A brick-built monster needs three pairs of teeth: one pair as claws on each swinging hand, and one in its jaw. Each pair presses onto two studs 8 mm apart, 4.88 mm across and 1.7 mm high, within a grid of 16 x 8 mm. The claws must hook a load of 5 g. With all play in the arm taken up, a moving track passes 11.4 mm from the face on which the piece sits, and must not be touched. Children from six years handle it and prise it off with a fingernail; EN 71-1 applies to its points. The yearly need is 90,000.

One shape for claws and fangs keeps this to one tool. I mould it in white ABS as a tile of 15.8 x 7.8 x 3.2 mm with a tooth above each stud. The underside has 1.5 mm walls and a middle peg, which grip the studs along lines. A 0.3 mm groove round the foot takes the fingernail, and the mould parts just above it.

The teeth are 5.6 mm across at the root and 7.4 mm high, so the whole stands 10.6 mm from its seat and clears the track by 0.8 mm. A curved flank keeps the root thick. A tapered core runs 3 mm up into each tooth, since a solid root would leave a sink mark.

The tip ends in a flat 0.5 mm across. Whether that passes the sharp-point test has still to be shown; if not, the tip must grow blunter.

The model, in CadQuery:

```python
"""Tooth tile."""

import math
import cadquery as cq

PITCH = 8
GAP = 0.2  # every outline is this much under the grid
WIDE = PITCH - GAP
PLATE = 3.2
SOCKET = 4.8  # flat walls, tubes and pegs touch a stud along lines: about 4 N a stud
SEAT = 2.1  # depth of the gripping faces, which have no draft
ROOF = PLATE - SEAT
PEG_D = PITCH - SOCKET
TILE_GROOVE = 0.3
DRAFT = 0.6
TOOTH_D, TOOTH_H, TOOTH_TIP = 5.6, 7.4, 0.5
TOOTH_CORE_D, TOOTH_CORE = 2.6, 3


def row(count):
    return [(k - (count - 1) / 2) * PITCH for k in range(count)]


def underside():
    """The room under a plate: walls and pegs grip the studs."""
    return cq.Workplane("XY").rect(PITCH + SOCKET, SOCKET).circle(PEG_D / 2).extrude(SEAT)


def make_mouth_tile():
    foot = cq.Workplane("XY").box(
        2 * PITCH - GAP - 2 * TILE_GROOVE,
        WIDE - 2 * TILE_GROOVE,
        TILE_GROOVE,
        centered=(True, True, False),
    )
    body = (
        cq.Workplane("XY", origin=(0, 0, TILE_GROOVE))
        .rect(2 * PITCH - GAP, WIDE)
        .extrude(PLATE - TILE_GROOVE, taper=DRAFT)
    )
    return foot.union(body).cut(underside())


# the flank leaves the base almost upright and bends in to the tip
run, rise = (TOOTH_D - TOOTH_TIP) / 2, TOOTH_H
bulge = math.tan((math.atan2(run, rise) - math.atan(0.03)) / 2)
flank_middle = (
    (TOOTH_D + TOOTH_TIP) / 4 + rise / 2 * bulge,
    rise / 2 + run / 2 * bulge,
)

tooth = (
    cq.Workplane("XZ")
    .moveTo(TOOTH_D / 2, 0)
    .threePointArc(flank_middle, (TOOTH_TIP / 2, TOOTH_H))
    .lineTo(0, TOOTH_H)
    .lineTo(0, 0)
    .close()
    .revolve(360, (0, 0, 0), (0, 1, 0))
)
core = cq.Workplane(
    obj=cq.Solid.makeCone(TOOTH_CORE_D / 2 + 0.3, TOOTH_CORE_D / 2 - 0.3, ROOF + TOOTH_CORE)
)

tile = make_mouth_tile()
for x in row(2):
    tile = tile.union(tooth.translate((x, 0, PLATE)))
for x in row(2):
    tile = tile.cut(core.translate((x, 0, SEAT)))

result = tile
```
